This small piece closes the rear end of a swingarm arm and gives the chain adjuster something to pull against.

The arm is box tube, 20 mm wide and 40 mm high, with 3 mm walls and 4 mm outside corners. An M6 bolt runs along the tube's centre line into a block that holds the rear axle; its head, 10 mm across flats, bears on your piece. Tightening it draws the axle back.

Normally the axle nut holds the axle. If that nut is loose, the bolt takes up to 3.6 kN from chain and wheel. Spray, grit and chain oil reach it. It must come off with the bolt. Two go on each motorcycle, so 4,000 a year.

A flat plate is enough: 40 x 20 mm with 4 mm corners, the same outline as the tube, so nothing sticks out and all four walls support it. The hole is 6.6 mm, which clears an M6 bolt.

Thickness comes from the loose-nut case. The plate bridges a 14 mm opening under a 10 mm bolt head: 3,600 x (14/4 - 10/8) = 8.1 N·m. Counting only 24 mm of its length, less the hole, 4 mm of plate sees about 175 MPa. S235 takes that without yielding.

It is laser cut from S235 and tumbled to take off the edges. Zinc plating suits a loose piece that is clamped on and taken off again.

The model, in CadQuery:

```python
"""Adjuster cap."""

import cadquery as cq

PLATE = 4
M6_HOLE = 6.6
ARM_W = 20
ARM_H = 40
ARM_CORNER = 4

result = (
    cq.Workplane("XY")
    .box(ARM_H, ARM_W, PLATE, centered=(True, True, False))
    .edges("|Z")
    .fillet(ARM_CORNER)
    .faces(">Z")
    .workplane()
    .hole(M6_HOLE)
)
```
